Sixty of these rods are needed a year, two for each underwater glider. They keep a sliding battery from turning on its central shaft and pass the roll torque to it. Two end plates stand with their inner faces 368 mm apart, against shoulders on the shaft; an M5 countersunk screw, 16 mm long, comes through each 8 mm plate on the rod's axis. The rods lie 84 mm from the shaft. A plastic bush of 12.3 mm bore, fixed to the battery, slides along each over a 120 mm stroke. The battery's weight gives at most 2.6 N m about the shaft, shared by both rods. They run dry in a closed hull.

Each rod takes 2.6 N m / (2 × 84 mm) = 15 N sideways. At 12 mm diameter, with that force at mid-length and the ends counted as free to tilt, it bends about 0.2 mm and sees 8 MPa. Aluminium 6061-T6 is ample and keeps the moving frame light.

The bush rubs without grease, so the rod is ground to size and hard anodised. Its 368 mm length and the shaft's shoulders together set the distance between the plates, so both ends must be square, and both rods as long as the shaft is between its shoulders: longer rods leave the shaft loose endways, and shorter ones bend the plates.

Each end has an M5 thread 12 mm deep. The screw reaches 8 mm into it, so it clamps before it bottoms. Small 0.5 mm chamfers let the bush start without being shaved. The rod has no shoulders or flats, which keeps the whole length free for sliding.

CAD program (build123d, mm):

```python
"""Guide rod."""

from functools import cache
from typing import NamedTuple
from build123d import *

FORE = (0, 0, 1)
AFT = (0, 0, -1)
EDGE = 0.5  # lead-in chamfer
PITCHES = {2: 0.4, 3: 0.5, 4: 0.7, 5: 0.8, 6: 1, 8: 1.25, 10: 1, 12: 1, 11.11: 1.27, 24: 1.5}
PITCH_TRAVEL = 120
PACK_PLATE_T = 6
CELL_LAYER = 114
PACK_LENGTH = 2 * CELL_LAYER
BUSH_FLANGE = 1.5
BUFFER = 2.5
ROD_LENGTH = PACK_LENGTH + PITCH_TRAVEL + 2 * (PACK_PLATE_T + BUSH_FLANGE + BUFFER)
ROD_D = 12


class Drilling(NamedTuple):
    """A hole: its mouth, its way in, its size (the thread's, if it has a pitch) and its full depth."""
    at: tuple
    along: tuple
    d: float
    depth: float
    pitch: float = 0
    sink: float = 0
    ream: bool = False
    blind: bool = False


def tapped(at, along, size, depth, blind=True):
    return Drilling(tuple(at), tuple(along), size, depth, PITCHES[size], blind=blind)


@cache
def drill_body(d, depth, pitch, sink, blind):
    core = (d - pitch) / 2
    floor = depth + 3 * pitch
    mouth = [(sink / 2 + 0.7, 0.7), (d / 2, (d - sink) / 2)] if sink else [(d / 2, 1.5)]
    end = [(d / 2, -depth), *([(core, -depth), (core, -floor)] if pitch else []), (0, -floor - 0.6 * core)] if blind else [(d / 2, -depth - 1), (0, -depth - 1)]
    with BuildPart() as body:
        with BuildSketch(Plane.XZ):
            Polygon((0, mouth[0][1]), *mouth, *end, align=None)
        revolve(axis=Axis.Z)
    return body.part


def drill(holes):
    """Cuts the holes from the part being built."""
    add([Location(Plane(h.at, z_dir=-Vector(h.along))) * drill_body(h.d, h.depth, h.pitch, h.sink, h.blind) for h in holes], mode=Mode.SUBTRACT)


def half_section(outside, inside=None):
    """A turned shape from its (radius, z) corners; a third number is the radius of the arc that ends there."""
    inside = inside or [(0, outside[0][1]), (0, outside[-1][1])]
    with BuildSketch(Plane.XZ) as section:
        with BuildLine():
            for side in (outside, inside):
                for a, b in zip(side, side[1:]):
                    RadiusArc(a[:2], b[:2], -b[2]) if len(b) > 2 else Line(a[:2], b[:2])
            for end in (0, -1):
                corners = [outside[end][:2], inside[end][:2]]
                if inside[end][0] == 0 < outside[end][0] and inside[end][1] != outside[end][1]:
                    corners.insert(1, (0, outside[end][1]))
                if corners[0] != corners[-1]:
                    Polyline(corners)
        make_face()
    return section.sketch


def rod_corners(d, length):
    return [(d / 2 - EDGE, 0), (d / 2, EDGE), (d / 2, length - EDGE), (d / 2 - EDGE, length)]


def end_taps(length, places=((0, 0),)):
    return [tapped((*p, z), way, 5, 12) for z, way in ((0, FORE), (length, AFT)) for p in places]


d = ROD_D
length = ROD_LENGTH

with BuildPart() as bar:
    revolve(half_section(rod_corners(d, length)), Axis.Z)
    drill(end_taps(length))

result = bar.part
```
